Each oven has two of these tubes, one for the pump and one for air or purge gas, which lead from the rear of a vacuum chamber at about 200 °C to a brass ball valve that a hand turns. From the inner face of the chamber's back plate, the plate is 6.35 thick with a 19.25 hole, insulation has a 20 mm hole from 53 to 103, and the case's rear panel, with a 22 mm hole, ends at 114.2. The valve has a G1/4 male thread 9 long, a hexagon 20 across flats that must turn clear of the panel, and a copper sealing ring of 14 x 18 x 1.5; the gas path should be nowhere narrower than 4 mm, and 800 tubes a year are required.

The tube has to hold vacuum and carry gas, but pass as little heat as possible to a valve that people touch. Stainless 304 conducts poorly and welds to a stainless back plate. I turn it from tube of 19.05 outside and 9.5 bore.

The thick wall is needed only at the outer end, for the thread. The other 98 mm is bored out to 17, which leaves a wall of 1.0. Over the 92 mm outside the plate, with 170 K across it, this neck passes 16 x 58e-6 x 170 / 0.092 = 1.7 W. With the 9.5 bore kept all the way it would be about 6.3 W. The atmosphere stresses the thin wall by only 0.1013 x 9.5 / 1.0 = 1 MPa.

The outer end has a G1/4 thread 12 deep for the valve's 9, and a flat face 2.9 wide for the copper ring. The length of 122 brings that face 7.8 out of the panel, so the valve's hexagon turns freely.

CAD program (OpenSCAD, mm):

```openscad
// Port tube.

$fn = 96;

PORT_D = 19.05;
PORT_BORE = 9.525;
PORT_L = 122;
NECK_BORE = 17;
NECK_L = 98;
G14 = 13.157;
G14_PITCH = 1.337;
G14_DEEP = 12;
eps = 0.01;

// A blind thread below z = 0, drilled three pitches deeper.
module tapped_hole(d, pitch, depth) {
    core = round((d - pitch) * 10) / 10 / 2;
    floor_z = depth + 3 * pitch;
    rotate_extrude()
        polygon([
            [0, eps],
            [0, -floor_z - 0.6 * core],
            [core, -floor_z],
            [core, -depth],
            [d / 2, -depth],
            [d / 2, eps]
        ]);
}

// Neck bore from z = 0 up, with a conical end.
module neck_bore() {
    rotate_extrude()
        polygon([
            [0, -eps],
            [NECK_BORE / 2, -eps],
            [NECK_BORE / 2, NECK_L],
            [0, NECK_L + 0.3 * NECK_BORE]
        ]);
}

difference() {
    cylinder(d = PORT_D, h = PORT_L);
    neck_bore();
    translate([0, 0, -2 * eps])
        cylinder(d = PORT_BORE, h = PORT_L + 4 * eps);
    translate([0, 0, PORT_L])
        tapped_hole(G14, G14_PITCH, G14_DEEP);
}
```
